A bench overhangs its cabinet on two triangular brackets. This is the vertical side of one triangle.

Heights are from its lower end.
- Its back lies along a steel cabinet post, 50 mm wide and 695 mm tall.
- The bracket's arm, 50 mm wide, meets its outer face from 615 to 695 mm and pulls outwards with 700 N.
- The sloping strut, also 50 mm wide, meets the same face from 13 to 95 mm and pushes inwards with 700 N and downwards with 900 N.
- Both start 50 mm out from the post.
- A shelf's folded edge touches its inner side from 370 to 395 mm, so that side must be flat and flush with the post.
- Needed: 300 a year, for indoor use.

Post, arm and strut are 50 mm wide and made of steel, so this piece is a 695 mm length of 50 x 50 x 3 mm S235 tube, sawn square and welded to the post.

The wall is the open question. Suppose the tube were held only at its ends, with no help from the post. The strut's 700 N, 54 mm from the lower end, would then bend it with 700 x 0.054 x 641 / 695 = 35 N m. Its 900 N downwards, on a face 25 mm from the tube's axis, adds at most 900 x 0.025 = 23 N m. Together that is 7 MPa at a section modulus of 8,040 mm³, and the 900 N adds 2 MPa of plain compression over 550 mm². S235 yields at 235 MPa. A thinner wall would carry it too, but 3 mm is easy to weld without burning through.

There are no holes or end cuts. Both ends finish level with the post.

The model, in OpenSCAD:

```openscad
// Bracket upright, drawn where it stands on the cabinet: z is from the floor, 105 mm below the lower end.

$fn = 96;

cabinet_x = [-545, 685];
cabinet_y = [-430, 410];
cabinet_z = [105, 800];
post = 50;
tube_wall = 3;
tube_r = 4;
eps = 0.01;

front_post_y = [cabinet_y[0], cabinet_y[0] + post];
upright_x = [cabinet_x[0] - post, cabinet_x[0]];

module rect(us, vs, r) {
    translate([us[0] + r, vs[0] + r])
        offset(r = r)
            square([us[1] - us[0] - 2 * r, vs[1] - vs[0] - 2 * r]);
}

module tube(us, vs, span, wall = tube_wall, r = tube_r) {
    height = span[1] - span[0];
    difference() {
        translate([0, 0, span[0]])
            linear_extrude(height)
                rect(us, vs, r);
        translate([0, 0, span[0] - eps])
            linear_extrude(height + 2 * eps)
                rect([us[0] + wall, us[1] - wall], [vs[0] + wall, vs[1] - wall], max(r - wall, 0));
    }
}

tube(upright_x, front_post_y, cabinet_z);
```
